- Job: mounting flange of a 19 kg servo motor; it also carries the front bearing. 12,000 a year.
- Datum: the machine's face, z = 0, with z into the motor.
- Machine: 176 square, pilot 114.3 +0/−0.025 and 3 high, four M12 on a 200 circle at 45°.
- Housing behind: joint at z = 18, register bore 164 with an O-ring in it, four M8 threads on a 184 circle from 30°. Their 13 mm screw heads must lie behind z = 0.
- Bearing 40 × 90 × 23, front face at z = 6.5, held both ways.
- Bearing cover in front: flange 107.4 across, back at z = 3.3, spigot 90 with a 1.5 mm O-ring, three M4 on a 100 circle from 270°.
- Winding ends: radii 54 to 78, from z = 19. Rotor from z = 32.7.
- Loads: 4.0 kN radial and 980 N axial at the bearing; 50.1 N m reaction.
- Coolant spray outside.

The bracket joins a precise pilot to a precise bearing seat, with a deep hub and many pockets. A356 poured in a gravity die gives that shape, with 1.2 mm of stock on the turned faces.

Pilot, cover recess and 90 mm seat all open to the front, so one chucking can cut them true to each other. The bearing stops on a lip of 81 bore and 2.3 thick. Inward thrust shears it at 980/(π × 90 × 2.3) = 1.5 MPa. The recess floor lies at z = 3.5, which leaves 0.2 under the cover's flange, so its screws clamp the bearing and not the bracket.

Behind the flange the metal is cored to a 7 mm web with eight 4 mm ribs, clear of the winding. The spigot is 163.94 across and 3.5 long.

Screw heads sit in notches open to the edge, spot-faced 11 deep, so head and spring washer end 1 mm below the face. At 60° and every 90° from there, where no screw passes, the flange is cored 9 mm wide to avoid thick lumps.

The model, in CadQuery:

```python
"""Front bracket."""

import math
import cadquery as cq

POURED_STOCK = 1.2
POURED_R = 1.6
DRAFT, CORE_DRAFT = 1.2, 2.5  # die castings, outside and inside
LEAD_IN = 0.5
PITCH = {2.5: 0.45, 3: 0.5, 4: 0.7, 5: 0.8, 8: 1.25}
TAP_DRILL = {2.5: 2.05, 3: 2.5, 4: 3.3, 5: 4.2, 8: 6.8}
CLEAR = {2.5: 2.9, 3: 3.4, 4: 4.5, 5: 5.5, 8: 9}
DRILL_POINT = 140
GLAND_W = 2.1
FLANGE, FLANGE_T, FLANGE_DIAGONAL, FLANGE_CORNER_R = 176, 18, 230, 10
MOUNT_PCD, MOUNT_D = 200, 13.5
PILOT_D, PILOT_H = 114.3, 3
BOLT_PCD, BOLT_ANGLE = 184, 30
NOTCH_W, NOTCH_DEEP, NOTCH_DRAFT = 19, 10, 3
BOLT_SPOT_D, BOLT_SEAT = 14, 11  # spot-faced, so that the heads lie 1 under the flange face
RECESS_D, RECESS_FLOOR = 108, 3.5  # inside the pilot, for the bearing retainer
RIBS, RIB_W, FRONT_RIB_TOP = 8, 4, 16
FRONT_ROOM_D, FRONT_WEB = 156, 7
FRONT_HUB_D, FRONT_HUB_NOSE_D, FRONT_HUB_END = 107, 100, 31.8
SPIGOT_L, SPIGOT_PLAY = 3.5, 0.06
LUG_POCKET_D, LUG_POCKET_FLOOR = 9, 5  # cored where a corner has no bolt
RETAINER_GLAND = 1
RETAINER_PCD = 100
RETAINER_THREAD = 10
FRONT_REGISTER_D = 164
FRONT_BEARING, FRONT_BEARING_Z, BEARING_LIP_D = (40, 90, 23), 6.5, 81  # 6308
FRONT_BEARING_END = FRONT_BEARING_Z + FRONT_BEARING[2]


def tan(angle):
    return math.tan(math.radians(angle))


def polar(radius, angle):
    return radius * math.cos(math.radians(angle)), radius * math.sin(math.radians(angle))


def circle_of(diameter, first, count=4):
    return [polar(diameter / 2, first + 360 / count * k) for k in range(count)]


def level(z):
    return cq.Workplane("XY", origin=(0, 0, z))


def turned(*points):
    """A closed outline of (radius, z), revolved about z. A third figure rounds that corner."""
    outline = [point[:2] for point in points]
    section = cq.Sketch().polygon(outline + outline[:1])
    for r, z, radius in (point for point in points if len(point) == 3):
        section = section.vertices(cq.selectors.NearestToPointSelector((r, z, 0))).fillet(radius).reset()
    return cq.Workplane("XZ").placeSketch(section).revolve(360, (0, 0, 0), (0, 1, 0))


def repeated(tool, count):
    """Copies of a tool, evenly spaced round z."""
    shape = tool.val()
    return cq.Workplane("XY").polarArray(0, 0, 360, count).eachpoint(lambda loc: shape.moved(loc), True)


def drill_depth(d, thread):
    return thread + 3 * PITCH[d]


def tapped(d, thread):
    """A blind tapped hole, from z = 0 up."""
    drill, deep = TAP_DRILL[d] / 2, drill_depth(d, thread)
    return turned((0, 0), (d / 2, 0), (d / 2, thread), (drill, thread), (drill, deep), (0, deep + drill / tan(DRILL_POINT / 2)))


BOLTS = circle_of(BOLT_PCD, BOLT_ANGLE)
LUG_POCKETS = circle_of(BOLT_PCD, 90 - BOLT_ANGLE)
MOUNTS = circle_of(MOUNT_PCD, 45)
RETAINER_SCREWS = circle_of(RETAINER_PCD, -90, 3)


def ribbed_pockets(inner, outer, ribs, rib_w, z, deep, corner, taper, root):
    """The hollows between radial ribs, from z down; `deep` is negative."""
    inner_half, outer_half = (180 / ribs - math.degrees(math.asin(rib_w / 2 / r)) for r in (inner, outer))
    sector = (
        cq.Sketch()
        .arc(polar(outer, -outer_half), (outer, 0), polar(outer, outer_half))
        .segment(polar(outer, outer_half), polar(inner, inner_half))
        .arc(polar(inner, inner_half), (inner, 0), polar(inner, -inner_half))
        .segment(polar(inner, -inner_half), polar(outer, -outer_half))
        .assemble()
        .vertices()
        .fillet(corner)
        .reset()
    )
    pocket = level(z).placeSketch(sector).extrude(deep, taper=taper).faces("<Z").edges().fillet(root)
    return repeated(pocket, ribs)


def front_casting():
    """The front bracket as it leaves the gravity die, which parts at its rear face."""
    stock = POURED_STOCK
    parting, front, top, end = FLANGE_T + stock, -PILOT_H - stock, FLANGE_T + SPIGOT_L + stock, FRONT_HUB_END + stock
    pilot, spigot, room, hub, nose = PILOT_D / 2 + stock, FRONT_REGISTER_D / 2 + stock, FRONT_ROOM_D / 2, FRONT_HUB_D / 2, FRONT_HUB_NOSE_D / 2
    outline = (
        cq.Sketch()
        .rect(FLANGE, FLANGE)
        .circle(FLANGE_DIAGONAL / 2, mode="i")
        .vertices()
        .fillet(FLANGE_CORNER_R)
        .reset()
    )
    casting = level(parting).placeSketch(outline).extrude(-(parting + stock), taper=DRAFT)
    casting = casting.union(turned((0, front), (pilot, front), (pilot + 0.15, -stock, POURED_R), (spigot + 3, -stock), (spigot + 3, parting),
                                   (spigot + 0.2, parting, POURED_R), (spigot, top), (hub, top), (hub, end), (0, end)))
    # the room for the coil ends, round the bearing hub, and the pockets between its ribs
    lean = (top - FRONT_RIB_TOP) * tan(CORE_DRAFT)
    casting = casting.cut(turned((hub, FRONT_RIB_TOP, POURED_R), (room - lean, FRONT_RIB_TOP, POURED_R), (room, top), (room, end), (nose, end)))
    casting = casting.cut(ribbed_pockets(RECESS_D / 2 + RIB_W, room - lean - POURED_R - 0.2, RIBS, RIB_W, FRONT_RIB_TOP, FRONT_WEB - FRONT_RIB_TOP, 4, 3, POURED_R))
    # the cored recess and bearing bore
    recess, seat, lip = (d / 2 - stock for d in (RECESS_D, FRONT_BEARING[1], BEARING_LIP_D))
    casting = casting.cut(turned((0, front), (recess, front), (recess - 0.3, RECESS_FLOOR - stock, POURED_R), (seat, RECESS_FLOOR - stock),
                                 (seat - 0.6, FRONT_BEARING_END - stock, POURED_R), (lip, FRONT_BEARING_END - stock), (lip - 0.2, end), (0, end)))
    # notches for the bolt heads, open to the edge
    notch = (
        level(-stock)
        .center(BOLTS[0][0] + NOTCH_W / 2, BOLTS[0][1])
        .slot2D(2 * NOTCH_W, NOTCH_W)
        .extrude(NOTCH_DEEP + stock, taper=NOTCH_DRAFT)
    )
    casting = casting.cut(repeated(notch, 4))
    casting = casting.cut(level(parting).pushPoints(LUG_POCKETS).circle(LUG_POCKET_D / 2).extrude(LUG_POCKET_FLOOR - parting, taper=3))
    return casting.cut(level(-stock).pushPoints(MOUNTS).circle(MOUNT_D / 2 - stock).extrude(parting + stock, taper=2.2))


def front_bore():
    """(radius, z) from the pilot inward: the retainer's recess, its O-ring's step, the bearing seat H7 and the lip that the bearing is clamped to."""
    recess, seat, lip, step = RECESS_D / 2, FRONT_BEARING[1] / 2, BEARING_LIP_D / 2, RECESS_FLOOR + RETAINER_GLAND
    return [(recess + LEAD_IN, -PILOT_H), (recess, LEAD_IN - PILOT_H), (recess, RECESS_FLOOR), (seat + GLAND_W, RECESS_FLOOR), (seat + GLAND_W, step), (seat + 0.3, step),
            (seat, step + 0.3), (seat, FRONT_BEARING_END), (lip, FRONT_BEARING_END), (lip, FRONT_HUB_END)]


out, pilot, spigot = FLANGE_DIAGONAL, PILOT_D / 2, (FRONT_REGISTER_D - SPIGOT_PLAY) / 2
top = FLANGE_T + SPIGOT_L
bracket = front_casting()
# turned from the front: flange face and pilot
bracket = bracket.cut(turned((0, -PILOT_H), (pilot - LEAD_IN, -PILOT_H), (pilot, LEAD_IN - PILOT_H), (pilot, 0), (out, 0), (out, -9), (0, -9)))
# turned from the rear: joint face, spigot and the hub's end
bracket = bracket.cut(turned((out, FLANGE_T), (spigot, FLANGE_T), (spigot, top - LEAD_IN), (spigot - LEAD_IN, top), (FRONT_HUB_D / 2 + 5, top),
                             (FRONT_HUB_D / 2 + 5, FRONT_HUB_END), (0, FRONT_HUB_END), (0, 40), (out, 40)))
bracket = bracket.cut(turned((0, -PILOT_H), *front_bore(), (0, FRONT_HUB_END)))
screw_hole = tapped(4, RETAINER_THREAD)
for x, y in RETAINER_SCREWS:
    bracket = bracket.cut(screw_hole.translate((x, y, RECESS_FLOOR)))
bracket = bracket.cut(level(0).pushPoints(MOUNTS).circle(MOUNT_D / 2).extrude(FLANGE_T))
bracket = bracket.cut(level(0).pushPoints(BOLTS).circle(BOLT_SPOT_D / 2).extrude(BOLT_SEAT))
bracket = bracket.cut(level(0).pushPoints(BOLTS).circle(CLEAR[8] / 2).extrude(FLANGE_T))

result = bracket
```
